You are designing the front end of a drawer box for a bathroom cabinet; a separate show front is screwed onto it.

Datum: middle of the lower edge, outer face. The drawer's sides are 394 apart and 120 high. Each has an upright groove 6.4 wide and 7 deep, centred 12 behind the datum face. The floor is 6 thick, with its underside 13 up, and needs to be held along this end.

The show front has pilots 160 either side, 45 and 95 up, for 4 x 30 screws that may enter it by 15. Slide clips sit on the inner face below the floor. Their 3.5 mm screws are 135 and 163 either side, 6.5 up, and enter by 10. Pulling and climbing put up to 250 N on this end. Damp air. Make 4,000 a year.

Opening the drawer tries to pull this end off the sides, so the joint should lock as well as glue. I cut a tongue at each end, 6 thick and 6.5 long, on the inner side of the board. It sits in the side's groove with almost 9 mm of the side standing in front of it. A pull presses the tongue against that wood.

The board is 15 mm plywood, 407 x 120. A 30 mm screw through 15 enters the show front by exactly the 15 allowed. Plywood's crossed layers also keep the thin tongue from splitting off, as it could in solid wood.

A groove 6.4 wide and 7 deep holds the floor and leaves 8 mm of board. The board runs on 13 below the floor, which gives the clips their seat.

The four front screws are countersunk inside, so nothing catches on the contents. The clips get 2.5 mm pilots. Everything is routed, then painted except at the joints.

The model, in CadQuery:

```python
"""Drawer inner front."""

import cadquery as cq

BOARD, THIN, SKIN, EASE = 18, 15, 6, 1  # EASE: radius of the rounded edges
GROOVE_W, GROOVE_DEEP, TONGUE = SKIN + 0.4, 7, 6.5
SHORT = (3.5, 13)
MEDIUM = (4, 30)
PILOT = {SHORT: 2.5}
WIDTH = 740
INSIDE = WIDTH / 2 - BOARD
BAY_X = -84
BAY_W = INSIDE - BAY_X
BOX_H = 120
BOX_IN = BAY_W - 42
RECESS = 13
BOX_SCREW_PITCH, BOX_SCREW_ZS = 320, (45, 95)
RUNNER = 16
RUNNER_X = 31
CLIP_SEAT = 3
CLIP_SCREW_XS = (16, 44)
LOW = (True, True, False)


def pair(middle, spacing):
    return middle - spacing / 2, middle + spacing / 2


# (z, x) points, as the fasteners' workplanes are ZX
CLIP_PITCH = BAY_W - 2 * RUNNER_X - RUNNER
IN_BOX = [(z, x) for x in pair(0, BOX_SCREW_PITCH) for z in BOX_SCREW_ZS]
IN_CLIP = [(RECESS / 2, x) for inset in CLIP_SCREW_XS for x in pair(0, CLIP_PITCH - 2 * inset)]


def drawer_end():
    """Outer face at y = 0; rebated to a tongue at each end, and grooved inside for the floor."""
    board = (
        cq.Workplane()
        .box(BOX_IN + 2 * TONGUE, THIN, BOX_H, centered=(True, False, False))
        .faces("<Y or >Y")
        .edges()
        .fillet(EASE)
    )
    rebates = (
        cq.Workplane()
        .rarray(BOX_IN + 2 * TONGUE, 1, 2, 1)
        .box(2 * TONGUE, 2 * (THIN - SKIN), BOX_H, centered=LOW)
    )
    groove = cq.Workplane(origin=(0, THIN, RECESS)).box(BAY_W, 2 * GROOVE_DEEP, GROOVE_W, centered=LOW)
    return board.cut(rebates).cut(groove)


result = (
    drawer_end()
    .copyWorkplane(cq.Workplane("ZX", origin=(0, THIN, 0)))
    .pushPoints(IN_BOX)
    .cskHole(MEDIUM[0] + 0.5, 2 * MEDIUM[0], 90, MEDIUM[1])
    .copyWorkplane(cq.Workplane("ZX", origin=(0, THIN + CLIP_SEAT, 0)))
    .pushPoints(IN_CLIP)
    .hole(PILOT[SHORT], SHORT[1])
)
```
